In a robot's wrist, an aluminium housing tilts between the cheeks of a fork. This part joins it to the strain-wave reducer in one cheek and is its journal there. Distances run along the tilt axis from the wrist's centre, mm.
- Housing: face at 34, pilot bore Ø48 with its floor at 31, nine M4 threads on 30.
- Lip seal 50 × 58 × 4, from 39.5 to 43.5.
- Ball bearing 50 × 65 × 7, from 44 to 51; the part must hold its inner ring against outward force.
- Reducer's cup: boss Ø40 with bore 20, seated at 53, 3 thick, nine holes for M4 on 30.
- The reducer's input shaft, Ø10, passes through and needs a seat for a bearing of 22 × 6, from 45 to 51.
- 44 Nm, 96 at peaks; ±120° at 360°/s, in oil.
- 300 a year.

A seal and a bearing run on the outside, so the part is steel: 42CrMo4, turned and drilled, then ground on the common Ø50 that serves both.

A foot of Ø48 centres it in the housing. The Ø50 begins 1 mm clear of the housing's face, so only the foot bears. Behind the bearing a collar of Ø54 holds the inner ring, and a spigot of Ø20 centres the reducer's cup. A grinding wheel can't reach into a sharp corner: it leaves a radius, and the bearing's own corner clears only 0.3 mm, so the ring might stand off the collar. The Ø50 therefore ends in a relief against the collar, 1 mm wide and 0.2 mm deep, where the wheel runs out. Turned with a tip radius of 0.2 mm, the relief's own corner stays below the Ø50, and 6 of the seat's 7 mm still carry the ring.

Nine M4 screws pass through cup and hub into the housing, so one set clamps all three. At about 6.6 kN each, friction holds 9 × 6.6 × 0.15 × 15 mm = 134 Nm, above the 96 Nm peak.

Inside, a Ø22 bore seats the input shaft's bearing, and Ø16 lets the shaft out. Between that bore and the screw holes 1.75 mm remains, the thinnest place.

The part in CadQuery (millimetres):

```python
"""Tilt hub. The journal of axis 5 on the reducer's side. The flexspline's screws pass through it into the tilt housing."""

import cadquery as cq

CLEAR = {3: 3.4, 4: 4.5, 5: 5.5, 6: 6.6, 8: 9, 10: 11, 12: 13.5, 16: 17.5}

TILT_HALF = 34
CROSS_BEARING = (10, 22, 6)
WAVE_5_FACE = 53
WAVE_5_BORE = 20
HUB_BEARING = (50, 65, 7)
HUB_SEAT = 44
TILT_HUB_PILOT = 48
TILT_HUB_FOOT = TILT_HALF - 3
TILT_HUB_COLLAR = 54
TILT_HUB_RELIEF = (1, 0.2)  # width and depth; turned with a tip radius of 0.2
TILT_SCREWS = (30, 9, 20, 4)  # pitch circle, count, first angle and thread
GENERATOR_SEATS = (20, 45)


def tilt_hub_section():
    """The seal's track and the bearing's seat are ground. The wheel runs out in a relief against the collar."""
    collar, (width, depth) = HUB_SEAT + HUB_BEARING[2], TILT_HUB_RELIEF
    spigot = WAVE_5_FACE + 3 - 0.5
    shoulder = GENERATOR_SEATS[1] + CROSS_BEARING[2]
    pilot_r = (TILT_HUB_PILOT - 0.04) / 2
    seat_r = HUB_BEARING[0] / 2
    collar_r = TILT_HUB_COLLAR / 2
    spigot_r = (WAVE_5_BORE - 0.04) / 2
    bearing_r = CROSS_BEARING[1] / 2
    bore_r = 16 / 2
    edge = 0.4
    return [
        # outside, from the foot up
        (pilot_r - edge, TILT_HUB_FOOT),
        (pilot_r, TILT_HUB_FOOT + edge),
        (pilot_r, TILT_HALF + 1),
        (seat_r - edge, TILT_HALF + 1),
        (seat_r, TILT_HALF + 1 + edge),
        (seat_r, collar - width),
        (seat_r - depth, collar - width),
        (seat_r - depth, collar),
        (collar_r - edge, collar),
        (collar_r, collar + edge),
        (collar_r, WAVE_5_FACE - edge),
        (collar_r - edge, WAVE_5_FACE),
        (spigot_r, WAVE_5_FACE),
        (spigot_r, spigot - edge),
        (spigot_r - edge, spigot),
        # inside, from the spigot down
        (bore_r + edge, spigot),
        (bore_r, spigot - edge),
        (bore_r, shoulder + edge),
        (bore_r + edge, shoulder),
        (bearing_r, shoulder),
        (bearing_r, TILT_HUB_FOOT + edge),
        (bearing_r + edge, TILT_HUB_FOOT),
    ]


pcd, count, first, d = TILT_SCREWS

hub = (
    cq.Workplane("XZ")
    .polyline(tilt_hub_section())
    .close()
    .revolve(360, (0, 0), (0, 1))
    .copyWorkplane(cq.Workplane("XY", origin=(0, 0, WAVE_5_FACE)))
    .polarArray(pcd / 2, first, 360, count)
    .hole(CLEAR[d])
)

result = hub
```
